- Yoke top of a small camera turret: it joins the pan shaft above to two side cheeks that carry the tilting camera ball.
- Datum: where the pan and tilt axes cross; x along the tilt axis, z up.
- Pan shaft: flat flange at z = 62, three M2.5 threads on an 11.5 radius, bore 13 for the leads.
- Cheeks: 6 thick, inner faces at x = ±27. Each has four 2.2 × 13 tapping screws at y = ±17, z = 43 and 57.
- Tilt motor: 22 across, 18 long, mounted on the left cheek and pointing inward at z = 47.9. It slides 0.9 up and down to tighten a belt.
- Ball: 36 radius, turning below.
- All of it turns inside a 114 opening.
- About 0.4 kg hangs from it; 8 g at landing gives 31 N.
- Sheltered inside a dome, but not sealed from damp. 100 a year.

31 N is little, so the neighbours set the shape more than strength does. The body is an ASA block of 54 × 42 × 23 mm, printed on its top face. That puts the face that meets the pan flange flat on the printer's bed.

Its underside is at z = 39, which clears the 36 mm ball by 3 mm. A channel 26.8 mm wide runs through from cheek to cheek. It makes room for the motor and the leads, and lets a driver reach the three screws that go up into the pan flange. The roof left over it is 2.8 mm thick.

Over the motor a recess of 24.4 mm diameter is cut into this roof. It clears the motor by 1.2 mm, so the motor can slide its 0.9 mm. This thins the roof there to 1.9 mm.

The walls beside the channel are 7.6 mm thick and hold the cheeks' screws. Each 13 mm screw reaches 7 mm into a 1.8 mm pilot hole.

The model, in build123d:

```python
"""Turret body."""

import math
from build123d import *

PILOT = 1.8
CHEEK_X = 27
CHEEK_HALF = 21
TURRET_TOP, TURRET_SKIRT = 62, 39
CHEEK_SCREWS = ((-17, 43), (17, 43), (-17, 57), (17, 57))
HUB_SCREWS = 11.5
TILT_CENTRES = 47.9
GIMBAL_MOTOR = (22, 18, 8)  # diameter, length, its screws from the axis


def block(x0, x1, y0, y1, z0, z1, mode=Mode.ADD):
    add(Solid.make_box(abs(x1 - x0), abs(y1 - y0), abs(z1 - z0), Plane((min(x0, x1), min(y0, y1), min(z0, z1)))), mode=mode)


def boss(d, start, end, mode=Mode.ADD):
    way = Vector(end) - Vector(start)
    add(Solid.make_cylinder(d / 2, way.length, Plane(start, z_dir=way)), mode=mode)


def bore(d, start, end):
    boss(d, start, end, Mode.SUBTRACT)


def around(radius, count, start=0):
    return [(radius * math.cos(a), radius * math.sin(a)) for a in (math.radians(start + 360 * k / count) for k in range(count))]


with BuildPart() as body:
    with BuildSketch(Plane.XY.offset(TURRET_SKIRT)):
        Rectangle(2 * CHEEK_X, 2 * CHEEK_HALF)
    extrude(amount=TURRET_TOP - TURRET_SKIRT)
    block(-30, 30, -13.4, 13.4, 0, TURRET_TOP - 2.8, Mode.SUBTRACT)
    bore(GIMBAL_MOTOR[0] + 2.4, (CHEEK_X - GIMBAL_MOTOR[1] - 0.5, 0, TILT_CENTRES), (CHEEK_X, 0, TILT_CENTRES))  # room for the motor to slide
    bore(13, (0, 0, 50), (0, 0, 70))
    for x, y in around(HUB_SCREWS, 3, 60):
        bore(2.9, (x, y, 50), (x, y, 70))
    for y, z in CHEEK_SCREWS:
        for s in (1, -1):
            bore(PILOT, (s * 30, y, z), (s * (CHEEK_X - 9), y, z))

result = body.part
```
